Four battery packs of 3.9 kg, each 65 x 217 mm and side by side across 272 mm, ride on this floor in a survey drone's nose and press on it with 860 N in a hard landing. From the packs' centre, the floor lies on two tubes, 20 mm wide and 164 mm to each side, and is stiffened by two cross ribs, 6 mm thick, which are glued under it 80 mm ahead and behind and end 0.5 mm short of the tubes; frames limit it at 151.5 mm ahead and 213 mm behind, and girder webs at 174.1 mm to each side. Strap screws enter the tubes 60 mm ahead and behind through nuts with 9 mm flanges, end stops need M4 threads 100 mm out at 130.5 mm ahead and behind, a second strap needs them 137 mm right and 37 mm left at 177.5 mm behind, and a radar, 80 x 56 mm, looks down from 100 mm left and 178 mm behind; 40 floors a year.

The tubes carry the packs. The ribs stiffen the floor between them but don't reach them, so the floor itself passes on the whole load, 860 / 4 = 215 N at each rib's end. Spread over 40 mm of its width, that is a shear of 1.5 x 215 / (40 x 6) = 1.3 N/mm2, which birch plywood bears. The weak spot is the glue that the ribs hang by. Over a rib's last 15 mm it is pulled with 215 / (15 x 6) = 2.4 N/mm2, and with more at the very end, while plywood's veneers part at some 2 to 3 N/mm2. So the 0.5 mm gaps between ribs and tubes must be filled with thickened epoxy when the floor is laid. Over 6 x 12 mm of a rib's end that is a shear of 215 / 72 = 3.0 N/mm2, which epoxy and the plywood's edge bear. With the ribs held so, plywood of 6 mm is stiff enough, holds pronged nuts and glues to both wood and metal. It is cut by laser to 347.6 x 364.1 mm, which leaves 0.2 to 0.3 mm at each edge.

Two windows of 90 x 140 mm take out weight under the packs. They end 70 mm from the packs' centre, so the wood over both ribs stays whole and every pack rests on it at both ends.

Holes of 10 mm clear the flanges on the tubes, so the floor lies flat. Six 5 mm holes take the nuts for stops and strap. The radar looks through a 56 x 36 mm opening, smaller than its case, which leaves a rim to stick it to.

The model, in CadQuery:

```python
"""Battery floor. X points to the aircraft's left and Y aft, from the wing's leading edge: the packs' centre is at X = 0, Y = -544. Z = 0 is the middle of the plywood."""

import cadquery as cq

BOND = 0.2  # epoxy between a skin and what it is bonded to
SEAM = 0.1  # epoxy between two cut faces
PLY = 6
FRAME_T = 9
NOSE_FRAME_Y = -700
LONGERON, LONGERON_X = (20, 15, 1.2), 164
GIRDER_X = LONGERON_X + LONGERON[0] / 2 + SEAM
FLOOR_HALF = GIRDER_X - 0.3
SWELL = 3
PACK = (65, 217, 120)
PACK_Y = -544
PACK_STRAPS = (PACK_Y - 60, PACK_Y + 60)
STOP_SCREW_X = 100
BACKUP = (140, 50, 55)
BACKUP_AT = (-50, -366.5)
ALTIMETER = (80, 56, 22)
ALTIMETER_AT = (100, -366)
LEG_Y = -276
LEG_BEAM = (92, 35, 3)

FRAMES_Y = (NOSE_FRAME_Y, LEG_Y - (LEG_BEAM[0] + FRAME_T) / 2)

STOPS = [(PACK_Y + way * (PACK[1] / 2 + SWELL), way) for way in (-1, 1)]  # y, and the way its foot points
STOP_SCREW_Y = 19
PACK_SCREWS = [(side * LONGERON_X, y) for y in PACK_STRAPS for side in (1, -1)]
BACKUP_SCREWS = [(BACKUP_AT[0] + side * (BACKUP[0] / 2 + 17), BACKUP_AT[1]) for side in (1, -1)]
STOP_SCREWS = [(side * STOP_SCREW_X, y + way * STOP_SCREW_Y) for y, way in STOPS for side in (1, -1)]
FLOOR_INSERTS = BACKUP_SCREWS + STOP_SCREWS

y0, y1 = FRAMES_Y[0] + FRAME_T / 2 + BOND, FRAMES_Y[1] - FRAME_T / 2 - BOND

windows = (
    cq.Workplane("XY")
    .pushPoints([(-65, PACK_Y), (65, PACK_Y)])
    .box(90, 140, PLY)
    .edges("|Z")
    .fillet(20)
)
altimeter_window = (
    cq.Workplane("XY", origin=(*ALTIMETER_AT, 0))
    .box(ALTIMETER[0] - 24, ALTIMETER[1] - 20, PLY)
    .edges("|Z")
    .fillet(6)
)

result = (
    cq.Workplane("XY", origin=(0, (y0 + y1) / 2, 0))
    .box(2 * FLOOR_HALF, y1 - y0, PLY)
    .edges("|Z")
    .fillet(4)
    .cut(windows)
    .cut(altimeter_window)
    .faces(">Z")
    .workplane(origin=(0, 0, 0))
    .pushPoints(PACK_SCREWS)
    .hole(10)
    .faces(">Z")
    .workplane(origin=(0, 0, 0))
    .pushPoints(FLOOR_INSERTS)
    .hole(5)
)
```
